This piece sits on top of an axle housing in a small radio-controlled car and holds the upper suspension arms and the tops of both shocks. Measure from the ground under the axle's middle, with y toward the car's centre and z up.

The housing's top is flat at z 65 and 40 mm wide, with pilot holes for 3 mm screws at x ±15.8, y 2. A deck begins at y 9.2. A plate may lie at z 69 from y 7 back.

The upper arms pivot on 3 mm screws along y, at x ±28, z 53.5. Each arm is 7 mm wide, centred on y 0, with a 7 mm eye, and arches 4.5 mm above its pivot on the way out. The shocks' upper eyes are 6 mm thick, at x ±39.5, y -15, z 65.5.

In a hard landing one shock pushes up with 65 N, leaning 15.5° inward, and its arm pushes inward with 43 N. We build 120 a year.

One piece carries all four pivots, so their spacing comes from a single print and a single reaming jig. It is PETG, filament-printed solid on its top face.

A 4 mm plate lies on the housing. Legs hang down beside it, 0.2 mm clear, to reach the arm pivots at z 53.5. A pocket 7.6 mm wide in each leg takes the arm, so its screw is held on both sides.

The shock has to pass in front of the arm, so its eye hangs on a lug at the front face, 5.2 mm thick and 7.1 mm high. The lug stands out 7.5 mm from the leg: 63 N × 7.5 mm on that section gives 11 MPa, before the twist from the screw's overhang. This bending runs along the printed layers.

Pivot holes are reamed to 3.05 mm. The two fixing screws are countersunk, which leaves the top flat.

The part in FreeCAD (millimetres):

```python
"""Shock tower."""

import math
import FreeCAD as App
import Part
from FreeCAD import Vector

PLAY = 0.3  # between printed faces that move on each other
END_PLAY = 0.2
FIT = 0.05  # between a pin or journal and its reamed hole
CLEAR = 3.3  # for 3 mm screws
SUNK_HEAD = 5.8
PIVOT = 3  # hinge pins, and the plain shanks of hinge screws
PIVOT_BORE = PIVOT + FIT  # reamed
LOWER_Z = 11.5
LOWER_OUT = 54.5
LOWER_HALF = 11.7
UPPER_IN = (28, 53.5)
EYE_R = 3.5
LUG_HALF = 3.5
SHOCK_L = 56
SHOCK_LEAN = 15.5
SHOCK_TOP = (LOWER_OUT - SHOCK_L * math.sin(math.radians(SHOCK_LEAN)), LOWER_Z + SHOCK_L * math.cos(math.radians(SHOCK_LEAN)))
HOUSING_HALF = 20
COVER_TOP = 65
TOP_SCREW_X = 15.8
TOWER_SCREW_Y = 2
TOWER_BACK = 9
TOWER_LUG = 5.2
DECK_T = 4
DECK_TOP = COVER_TOP + DECK_T
Y = Vector(0, 1, 0)
Z = Vector(0, 0, 1)
SIDES = (1, -1)


def block(xs, ys, zs):
    """A box between two values on each axis."""
    corner = Vector(min(xs), min(ys), min(zs))
    return Part.makeBox(abs(xs[1] - xs[0]), abs(ys[1] - ys[0]), abs(zs[1] - zs[0]), corner)


def hole(start, way, d, depth, mouth=0):
    """A hole, with a 90 degree countersink or lead-in that is `mouth` across."""
    tool = Part.makeCylinder(d / 2, depth, start, way)
    if mouth:
        tool = tool.fuse(Part.makeCone(mouth / 2, d / 2, (mouth - d) / 2, start, way))
    return tool


def line(a, b):
    return Part.LineSegment(a, b).toShape()


def arc(a, b, c):
    return Part.Arc(a, b, c).toShape()


front, inside, ear = -LOWER_HALF, HOUSING_HALF + END_PLAY, UPPER_IN[0] + 4
lug_r = DECK_TOP - SHOCK_TOP[1]
solids = [block((-ear, ear), (front, TOWER_BACK), (COVER_TOP, DECK_TOP))]
cuts = []
for s in SIDES:
    # ear, rounded about the pivot
    r = 4 * math.sqrt(0.5)
    a = Vector(s * inside, front, COVER_TOP)
    b = Vector(s * inside, front, UPPER_IN[1] - 4)
    c = Vector(s * UPPER_IN[0], front, UPPER_IN[1] - 4)
    mid = Vector(s * (UPPER_IN[0] + r), front, UPPER_IN[1] - r)
    d = Vector(s * ear, front, UPPER_IN[1])
    e = Vector(s * ear, front, COVER_TOP)
    profile = Part.Wire([line(a, b), line(b, c), arc(c, mid, d), line(d, e), line(e, a)])
    solids.append(Part.Face(profile).extrude(Y * (TOWER_BACK - front)))

    # shock lug, its inner end buried in the ear
    a = Vector(s * UPPER_IN[0], front, SHOCK_TOP[1] - lug_r)
    b = Vector(s * SHOCK_TOP[0], front, SHOCK_TOP[1] - lug_r)
    mid = Vector(s * (SHOCK_TOP[0] + lug_r), front, SHOCK_TOP[1])
    c = Vector(s * SHOCK_TOP[0], front, DECK_TOP)
    d = Vector(s * UPPER_IN[0], front, DECK_TOP)
    profile = Part.Wire([line(a, b), arc(b, mid, c), line(c, d), line(d, a)])
    solids.append(Part.Face(profile).extrude(Y * TOWER_LUG))

    cuts += [
        block((s * (UPPER_IN[0] - EYE_R - 0.6), s * (ear + 1)), (-LUG_HALF - PLAY, LUG_HALF + PLAY), (UPPER_IN[1] - 5, COVER_TOP - 1)),
        hole(Vector(s * UPPER_IN[0], front, UPPER_IN[1]), Y, PIVOT_BORE, TOWER_BACK - front),
        hole(Vector(s * SHOCK_TOP[0], front, SHOCK_TOP[1]), Y, PIVOT_BORE, TOWER_LUG),
        hole(Vector(s * TOP_SCREW_X, TOWER_SCREW_Y, DECK_TOP), Z * -1, CLEAR, DECK_T, SUNK_HEAD),
    ]

tower = solids[0].multiFuse(solids[1:]).removeSplitter()
for tool in cuts:
    tower = tower.cut(tool)

result = tower.removeSplitter()
Part.show(result)
```
